- Anchors a track tensioner on the side of a robot. 300 a year; outdoors.
- Datum: the side plate's face, and the tensioner's axis, parallel to it and 59 mm out. The front face is x = 0.
- A threaded adjuster, M18 x 1.5 and 50 mm long, enters from the front. It may be screwed out by 12 mm and must then be locked from the outer side. A 4 mm hexagon key must pass through from behind, along the axis, to the tensioner's M5 draw screw. That screw's head, 8.5 mm across, moves to and fro on the axis, out of the adjuster's rear end and back to 65 mm behind the front face.
- Load: 1,000 N rearward along the axis.
- M5 screws come through the plate from inside, reaching 10 mm beyond its face.
- The track's upper run passes 51 mm above the axis. Its guide horns, 4.5 mm wide, hang down to 30 mm above the axis, and lower when it sags.
- Below, road wheels rise to 38 mm under the axis. Behind, a shock absorber leaves 68 mm.
- One block must fit either side of the robot.

The push acts 59 mm above the foot and tries to tip the block backward. Four M5 screws, 44 mm apart along the push, hold it. The front pair takes 1,000 x 59 x 53 / (53² + 9²) = 1,080 N, or 540 N each, which is light for M5 in 13 mm tapped holes.

I mill it from a sawn 6061-T6 block, 64 mm long, 53 mm high and 82 mm deep, with a 55 mm high lip in front. The M18 thread runs 55 mm in, and a 16.5 mm hole goes on through for the key and the draw screw's head. An M8 screw from the outer face locks the adjuster.

Grooves 20 mm wide let sagging horns pass. They leave 6 mm of metal over the thread. Both edges are grooved, so one block fits left and right. A 40 mm pocket, 42 mm deep in the foot, takes out weight and stops 8 mm short of the thread. Four M3 holes surround the lock screw.

CAD program (CadQuery, mm):

```python
"""Tensioner block. Its foot on z = 0, its front face on x = 0."""

import cadquery as cq

TRACK_Y = 217
HULL_Y = 150
PLATE_T = 8
PLATE_Y = HULL_Y + PLATE_T  # outer face
SPRING_D = 30
ADJUSTER_THREAD, ADJUSTER_PITCH, ADJUSTER_L = 18, 1.5, 50
BLOCK_L = 64
BLOCK_H = 53
BLOCK_Y = 240
BLOCK_LIP, BLOCK_LIP_H = 6, 55
BLOCK_LOCK, BLOCK_CIRCLE = 33, 17  # the adjuster's lock screw, and the four M3 round it
BLOCK_POCKET_D, BLOCK_POCKET, BLOCK_TAP, BLOCK_M3 = 40, 42, 13, 6
BLOCK_SCREWS = [(BLOCK_LOCK + dx, dz) for dx in (-22, 22) for dz in (-19, 19)]
BLOCK_WAY = 20


def discs(points, diameter, depth, plane="XY"):
    return cq.Workplane(plane).pushPoints(points).circle(diameter / 2).extrude(depth)


BLOCK_T, BLOCK_AXIS = BLOCK_Y - PLATE_Y, TRACK_Y - PLATE_Y
BLOCK_BORE = ADJUSTER_L + 5  # depth of the thread

# the horns' way, on both edges so that it fits either side
way_y = (SPRING_D + BLOCK_H) / 2
way = (
    cq.Workplane("YZ")
    .pushPoints([(-way_y, BLOCK_AXIS), (way_y, BLOCK_AXIS)])
    .slot2D(BLOCK_H, BLOCK_WAY)
    .extrude(BLOCK_L)
)

block = (
    cq.Workplane("XY")
    .box(BLOCK_L, BLOCK_H, BLOCK_T, centered=(False, True, False))
    .union(cq.Workplane("XY").box(BLOCK_LIP, BLOCK_LIP_H, BLOCK_T, centered=(False, True, False)))
    .cut(discs([(BLOCK_LOCK, 0)], BLOCK_POCKET_D, BLOCK_POCKET))
    .cut(discs(BLOCK_SCREWS, 5, BLOCK_TAP))
    .cut(discs([(0, BLOCK_AXIS)], ADJUSTER_THREAD, BLOCK_BORE, "YZ"))
    .cut(discs([(0, BLOCK_AXIS)], ADJUSTER_THREAD - ADJUSTER_PITCH, BLOCK_L, "YZ"))
    .cut(way)
)

block = (
    block.copyWorkplane(cq.Workplane("XY", origin=(BLOCK_LOCK, 0, BLOCK_T)))
    .hole(8, BLOCK_T - BLOCK_AXIS)
    .copyWorkplane(cq.Workplane("XY", origin=(BLOCK_LOCK, 0, BLOCK_T)))
    .polarArray(BLOCK_CIRCLE / 2, 0, 360, 4)
    .hole(3, BLOCK_M3)
)

result = block
```
